The full tank of a spraying drone rests on two parallel rails; this is one of them.

It spans between two cross tubes, 18 mm in diameter, whose axes are 290 mm apart. Take one of those axes as the datum. A clamp at each end holds round tube of 18 mm diameter and reaches 30 mm from the cross tube's axis. Its M3 bolt passes upright through the rail, 21 mm from the cross tube's axis. A foam sleeve 190 mm long, bored 17.5 mm, is pushed over the middle, and the tank sits on it.

In a 3 g landing each rail takes 250 N, spread over the sleeve. Mass counts on an aircraft. Leaking spray will reach the rail. Yearly need: 600.

With 18 mm fixed by the clamps, the open question is the wall. The 250 N lies on the middle 190 mm of a 290 mm span, so the moment at mid-span is 125 N x 97.5 mm = 12.2 N m. A 1 mm wall has a section modulus of 215 mm³, which gives 57 MPa. 6061-T6 yields at about 276 MPa, so a thicker wall would only add mass. The rail weighs about 39 g.

It is 270 mm long. Each end stops 10 mm from the cross tube's axis, 1 mm short of its surface, so the saw's tolerance doesn't matter.

A 3.4 mm hole goes through both walls 11 mm from each end, in line with the clamp's bolt. The moment there is small. The bolt also keeps the rail from sliding or turning.

Sawing and a drilling jig are all it needs, then anodising against the spray.

The model, in CadQuery:

```python
"""Rail tube. Origin: the middle of one end, 10 mm from the cross tube's axis. The rail is drawn along z; y is upright on the aircraft."""

import cadquery as cq

CLEAR = {2.5: 2.9, 3: 3.4, 4: 4.5, 5: 5.5}  # ISO 273 medium
LEG_D = 18
LEG_Y = 145
CRADLE_WALL = 1
TUBE_STANDOFF = 10
TEE_BOLTS = (21, -16)
RAIL_L = 2 * (LEG_Y - TUBE_STANDOFF)


def ring(outside, bore, length):
    return cq.Workplane("XY").circle(outside / 2).circle(bore / 2).extrude(length)


d = LEG_D
wall = CRADLE_WALL
length = RAIL_L
stations = (TEE_BOLTS[0] - TUBE_STANDOFF, RAIL_L - TEE_BOLTS[0] + TUBE_STANDOFF)
hole = CLEAR[3]

bolt_holes = (
    cq.Workplane("XZ")
    .pushPoints([(0, z) for z in stations])
    .circle(hole / 2)
    .extrude(d, both=True)
)

result = ring(d, d - 2 * wall, length).cut(bolt_holes)
```
